Four toothed wheels carry the two link tracks of a small toy robot; the rear pair drives, the front pair follows. I want one part for all four.

Datum is the axle's centre and the wheel's middle plane. The links have a pitch of 12.3 mm, 12.4 when pulled. At each hinge lies a bar of 1.7 mm radius. Two tubes on each link have inner faces 9.1 mm apart, centred on the plane, and their feet reach 3.75 mm inside the hinge line. The link's plate closes the lane 2 mm outside that line. The cross axle is 4.75 mm across with 1.8 mm arms. Bushes 7.4 mm across stand on it from 4.1 mm either side of the plane. At the rear, another wheel of 14 mm radius turns on an axis 32 mm away, its near face 5.2 mm from the plane.

Peak torque is 90 mN·m, when one track jams, and the track wraps nearly half a turn. The wheel must also keep the track from wandering sideways. Household dust; 200,000 a year.

The links leave a 9.1 mm lane between their tubes, and that lane settles the wheel: teeth run in it and a drum carries the tubes.

Ten teeth at 12.4 mm put the hinges on a radius of 6.2 / sin 18° = 20.1 mm. The drum is 30.4 mm across and 14 mm wide, so the tubes' feet lie on it. The teeth reach 41.2 mm across, which leaves 15.2 + 3.75 + 2 − 20.6 = 0.35 mm under the links' plates. They are 8.4 mm wide, which leaves 0.35 mm a side to guide the track, and taper to 4.6 mm at the tip to lead links in. They also pass the neighbouring wheel by 1 mm.

Peak pull is 90 / 19.6 = 4.6 N, shared by several teeth, so moulded ABS is strong enough. Rim and web are 1.3 mm, and pockets core the thick teeth. The mould parts at the middle plane.

The hub is 7.8 mm long and has a cross hole with 0.08 mm of clearance. It slides on easily, and the bushes locate it. Six pin holes surround the hub.

The part in build123d (millimetres):

```python
"""Sprocket. The links' tubes lie on its drum, and its teeth reach between them to the hinge bars. It slides on its axle, between two bushes."""

from functools import cache
from math import radians, tan
from build123d import *

U = 8  # stud and hole pitch
GAP = 0.1  # each face stands this far inside the grid
DRAFT = 0.5
LEAN = tan(radians(DRAFT))
THICK = U - 2 * GAP
HOLE = 4.9
CBORE_D, CBORE_H = 6.2, 0.8
AXLE_D, ARM = 4.75, 1.8
CROSS_PLAY = 0.08
CROSS_TIGHT = 0.02
GRIP = 2.9  # holes are straight this far either side of the parting
BUSH_D = 7.4
DRUM_D = 30.4
DRUM_W = 14
DRUM_WALL = 1.3
SPROCKET_TEETH = 10
SPROCKET_D = 41.2
TOOTH_FLANK = ((14.2, 3.85), (18.9, 3.55), (20.4, 2.9))  # distance from the axle and half thickness at root, pitch line and tip
TOOTH_W, TOOTH_TIP_W, TOOTH_SHOULDER = 8.4, 4.6, 17.2  # the teeth run between the links' tubes, and guide the track
TOOTH_CORE = (4, 1.9)  # of the two pockets in each side of a tooth
SIDES = (1, -1)  # left, right
UP = (Align.CENTER, Align.CENTER, Align.MIN)


def prism(width, length, z0, z1, at=(0, 0)):
    """A block that narrows from z0 to z1 by the draft."""
    with BuildPart() as block:
        with BuildSketch(Plane((*at, z0), (1, 0, 0), (0, 0, z1 - z0))):
            Rectangle(width, length)
        extrude(amount=abs(z1 - z0), taper=DRAFT)
    return block.part


def post(d, z0, z1, at=(0, 0)):
    """A round post that narrows from z0 to z1 by the draft."""
    with BuildPart() as cone:
        with Locations(Plane((*at, z0), (1, 0, 0), (0, 0, z1 - z0))):
            Cone(d / 2, d / 2 - LEAN * abs(z1 - z0), abs(z1 - z0), align=UP)
    return cone.part


def outline(points):
    """A closed outline; a third number is the radius of the arc that leads to that point."""
    with BuildSketch() as shape:
        with BuildLine():
            for a, b in zip(points, [*points[1:], points[0]]):
                RadiusArc(a[:2], b[:2], b[2]) if len(b) > 2 else Line(a[:2], b)
        make_face()
    return shape.sketch


def turned(points, axis=Axis.Z):
    """A solid of revolution from (radius, z) points, or from (x, radius) points about x."""
    with BuildPart() as body:
        with BuildSketch(Plane.XZ if axis == Axis.Z else Plane.XY):
            add(outline(points))
        revolve(axis=axis)
    return body.part


def cross_arm(tips, flanks):
    with BuildSketch() as arm:
        Circle((AXLE_D + tips) / 2)
        Rectangle(U, ARM + flanks, mode=Mode.INTERSECT)
    return arm.sketch


@cache
def cross(play=0, tips=0):
    """The section of a cross axle; that of a hole is larger by the play, and by tips at the two tips on y."""
    with BuildSketch() as section:
        add(cross_arm(play, play))
        add(cross_arm(tips, play), rotation=90)
    return section.sketch


def cross_bore(z0, z1, tips=-CROSS_TIGHT):
    """A cross hole along z, with a lead-in at each end."""
    with BuildPart() as bore:
        with BuildSketch(Plane.XY.offset(z0)):
            add(cross(CROSS_PLAY, tips))
        extrude(amount=z1 - z0)
        flare = (z1 - z0) / 2 - GRIP
        if flare > 0:
            grow = 4 * LEAN * flare + 0.04
            for z, way in ((z0, 1), (z1, -1)):
                extrude(Pos(0, 0, z) * cross(CROSS_PLAY + grow, tips + grow), flare, dir=(0, 0, way), taper=2 * DRAFT)
        add(turned([(0, z0), (1.9, z0), (1.1, z0 + 0.4), (0, z0 + 0.4)]))
        add(turned([(0, z1), (1.9, z1), (1.1, z1 - 0.4), (0, z1 - 0.4)]))
    return bore.part


@cache
def pin_hole():
    """A pin hole along z through one unit, counterbored at both ends."""
    land, r, wide = THICK / 2 - CBORE_H, HOLE / 2, CBORE_D / 2
    mouth = [(r, GRIP), (r + 0.05, land), (wide - 0.05, land), (wide, U / 2), (0, U / 2)]
    return turned([(x, -z) for x, z in reversed(mouth)] + mouth)


def drum(d, width=DRUM_W):
    """One half of a rim with its web and hub."""
    r, half, web = d / 2, width / 2, DRUM_WALL / 2
    with BuildPart() as wheel:
        add(turned([(0, 0), (r, 0), (r - GAP, half - 0.3), (r - 0.4, half), (r - DRUM_WALL + GAP, half), (r - DRUM_WALL, web), (0, web)]))
        add(post(BUSH_D, 0, THICK / 2))
    return wheel.part


def sprocket_tooth():
    """One half of a tooth on +x; its side is bevelled toward the tip, to lead the links in."""
    root, pitch, tip = TOOTH_FLANK
    r, half, long, wide = SPROCKET_D / 2, TOOTH_W / 2, *TOOTH_CORE
    with BuildPart() as tooth:
        with BuildSketch():
            add(outline([(root[0], -root[1]), (pitch[0], -pitch[1]), (tip[0], -tip[1], -U), (*tip, -r), (*pitch, -U), root]))
        extrude(amount=half, taper=DRAFT)
        with BuildSketch(Plane.XZ):
            add(outline([(TOOTH_SHOULDER, half), (r, TOOTH_TIP_W / 2), (r, half)]))
        extrude(amount=U, both=True, mode=Mode.SUBTRACT)
        add([prism(long, wide, half, DRUM_WALL / 2, ((DRUM_D + long) / 2, s * (wide + 1.1) / 2)) for s in SIDES], mode=Mode.SUBTRACT)
    return tooth.part


with BuildPart() as piece:
    add([drum(DRUM_D), post(2 * U, 0, THICK / 2)])
    with PolarLocations(U, 6):
        add(post(U + 0.2, 0, THICK / 2))
    with PolarLocations(4.7, 6, 30):  # cores the hub
        add(post(1.6, THICK / 2, DRUM_WALL / 2), mode=Mode.SUBTRACT)
    with PolarLocations(0, SPROCKET_TEETH):
        add(sprocket_tooth())
    mirror(about=Plane.XY)
    with PolarLocations(U, 6):
        add(pin_hole(), mode=Mode.SUBTRACT)
    add(cross_bore(-THICK / 2, THICK / 2, CROSS_PLAY), mode=Mode.SUBTRACT)

result = piece.part
```
